Each arm of a quadcopter is held in the frame by two clamps, and this part is the lower half of a clamp. With eight in an aircraft we need 960 a year.

Take the arm's axis as datum. The arm is a 30 mm aluminium tube, pushed in from outside through a hole in the hull while the clamp is open. The frame's lower plate lies 20 mm below the axis and has 4.5 mm holes 19 mm to either side of it. The upper half of the clamp sits on the tube from above, and its M4 bolts come down on the same two lines, reaching 7.5 mm below the axis. M4 screws from the plate reach up to 12.5 mm below the axis.

At full thrust the tube presses down on the inner saddle with 940 N. At the outer clamp it pulls up on the bolts with 1,040 N. Some rain gets in.

One block has to hold the tube, the plate below and the bolts from above. I mill it from 6061-T6, 46 mm wide and 10 mm along the tube, with a half bore of 15 mm radius. Over 30 x 9 mm of full bore the 940 N makes about 3.5 MPa, so strength doesn't ask for more length.

The top stops 0.3 mm short of the tube's axis. The two halves therefore close on the tube before they meet each other.

Both screws of a side share one M4 thread, tapped right through. The upper bolt engages 7.2 mm and the lower screw 7.5 mm, with 5 mm between their ends. That saves nuts under the plate, and the saddle stays in place while the clamp is open. Between the bore and the thread 2 mm of metal remains.

A 1 mm chamfer on the bore's outer end guides the tube in. The block is anodised against the wet.

The part in CadQuery (millimetres):

```python
"""Clamp saddle. Tapped through, for a bolt from above and a screw from the plate below.

Drawn upside down: x runs outward along the tube's axis, and z runs down from it.
"""

import cadquery as cq

TUBE_D = 30
CLAMP_W, CLAMP_H, CLAMP_T, CLAMP_GAP, CLAMP_LEAD_IN = 46, 20, 10, 0.3, 1
CLAMP_BOLT_Y = 19

bolt_hole = 4

r, x = TUBE_D / 2, CLAMP_T / 2

tube = (
    cq.Workplane("XY")
    .polyline([(-x, 0), (-x, r), (x - CLAMP_LEAD_IN, r), (x, r + CLAMP_LEAD_IN), (x, 0)])
    .close()
    .revolve(360, (0, 0, 0), (1, 0, 0))
)

half = (
    cq.Workplane("XY", origin=(0, 0, CLAMP_GAP))
    .box(CLAMP_T, CLAMP_W, CLAMP_H - CLAMP_GAP, centered=(True, True, False))
    .cut(tube)
    .faces(">Z")
    .workplane(origin=(0, 0, CLAMP_H))
    .pushPoints([(0, -CLAMP_BOLT_Y), (0, CLAMP_BOLT_Y)])
    .hole(bolt_hole)
)

result = half
```
